Every conveyor leg needs a top that can be bolted to the side frame. The leg is a 35 mm square steel tube with a 2 mm wall, welded centrally underneath.

The frame's lower flange lies on top. It is 35 mm wide and 3 thick, with two holes for M6 screws, 27 mm either side of the leg's middle along the frame. The screws come from below, with 10 mm heads; lock nuts sit inside the frame.

With a full tote over the stand, a leg carries about 250 N straight down. The frame's top is set level at the feet, so nothing is adjusted here.

Dry indoor air; the stand is coated after welding. Eight per station makes 192 a year.

The 250 N passes straight from the flange into the tube's walls, so strength doesn't set the size of this plate. The screws and the weld do.

The tube's side is 17.5 mm from the middle and the screw's head begins at 22. The 4.5 mm between them takes a small fillet weld and still lets the head lie flat. Beyond each screw's centre the plate runs on by 9 mm, which makes it 72 long. It is 35 wide, like tube and flange.

The material is 5 mm S235, which welds to the leg without trouble. Laser cutting gives outline, 3 mm corner radii and both 6.6 mm holes in one pass, which suits 192 small plates a year better than a press tool. They are tumbled before welding, so the coating holds on the edges.

CAD program (CadQuery, mm):

```python
"""Leg plate."""

import cadquery as cq


def pair(half, middle=0):
    return (middle - half, middle + half)


CLEAR = {3: 3.4, 4: 4.5, 5: 5.5, 6: 6.6, 8: 9, 10: 11, 12: 13}
LEG_PLATE = (72, 35, 5)
LEG_SCREWS = pair(27)


def make_leg_plate():
    return (
        cq.Workplane("XY")
        .box(*LEG_PLATE, centered=(True, True, False))
        .translate((0, 0, -LEG_PLATE[2]))
        .edges("|Z")
        .fillet(3)
        .faces(">Z")
        .workplane(origin=(0, 0, 0))
        .pushPoints([(x, 0) for x in LEG_SCREWS])
        .hole(CLEAR[6])
    )


result = make_leg_plate()
```
